A warehouse robot's welded frame has two upright rails on a base plate. This part closes the frame at each end, ties the rails together, supports the deck above and holds the plastic end cover. Positions are from the robot's middle plane and the base plate's top.

- Rails: inner faces 425 mm apart; its outer face ends flush with them.
- Base plate: 5 mm thick, with two slots 30.2 x 5.2 mm centred at ±30.
- Deck: underside at 70 mm, welded on.
- End cover: two M4 screws at ±155, 53 mm up, driven from outside.
- Load: at the front, two casters push the deck up with 4 kN each, at ±135 and 80 mm inboard. Count on half of that reaching this part.
- Dry, dusty warehouse; 4,000 a year.

This is a flat tie that must stand square while it is welded, so I laser-cut it from 5 mm S355, the same stock and weld practice as a 5 mm base plate.

It is 425 x 70 mm and fills the space between rails, base plate and deck. Two 30 mm tabs, 5 mm deep, drop into the base plate's slots and set its position without a jig.

On edge, the plate is a stiff beam. Half the caster load is 2 kN at 77.5 mm from each rail, or 155 N m. With a section modulus of 5 × 70² / 6 = 4,080 mm³ that is 38 MPa, far below yield.

The cover's screws go into two M4 threads cut straight in the plate. Five millimetres gives seven turns, enough for a plastic cover, and saves loose nuts behind it.

CAD program (build123d, mm):

```python
"""End plate. x runs across the robot from its middle plane; y is the height above the ground, with the base plate's top at y = 35."""

from build123d import *

SKIRT_Z = 30
FASCIA_SCREWS = [(-155, 88), (155, 88)]
PLATE_T = 5
FLOOR_Z, CASTER_H = SKIRT_Z + PLATE_T, 105
RAIL_X = 215
TAB = 30
END_TABS = (-30, 30)


def block(x0, x1, y0, y1, z0, z1, mode=Mode.ADD):
    with Locations(((x0 + x1) / 2, (y0 + y1) / 2, (z0 + z1) / 2)):
        Box(abs(x1 - x0), abs(y1 - y0), abs(z1 - z0), mode=mode)


def rounds(points, d, z0, z1, mode=Mode.ADD, plane=Plane.XY):
    with Locations(*[plane.location * Pos(x, y, (z0 + z1) / 2) for x, y in points]):
        Cylinder(d / 2, abs(z1 - z0), mode=mode)


def holes(points, d, z0, z1, plane=Plane.XY):
    rounds(points, d, z0, z1, Mode.SUBTRACT, plane)


def tabs(places, y0, y1, long=TAB):
    for x in places:
        block(x - long / 2, x + long / 2, y0, y1, 0, PLATE_T)


def cross_member(top, places):
    block(PLATE_T / 2 - RAIL_X, RAIL_X - PLATE_T / 2, FLOOR_Z, top, 0, PLATE_T)
    tabs(places, SKIRT_Z, FLOOR_Z)


with BuildPart() as plate:
    cross_member(CASTER_H, END_TABS)
    holes(FASCIA_SCREWS, 4, 0, PLATE_T)

result = plate.part
```
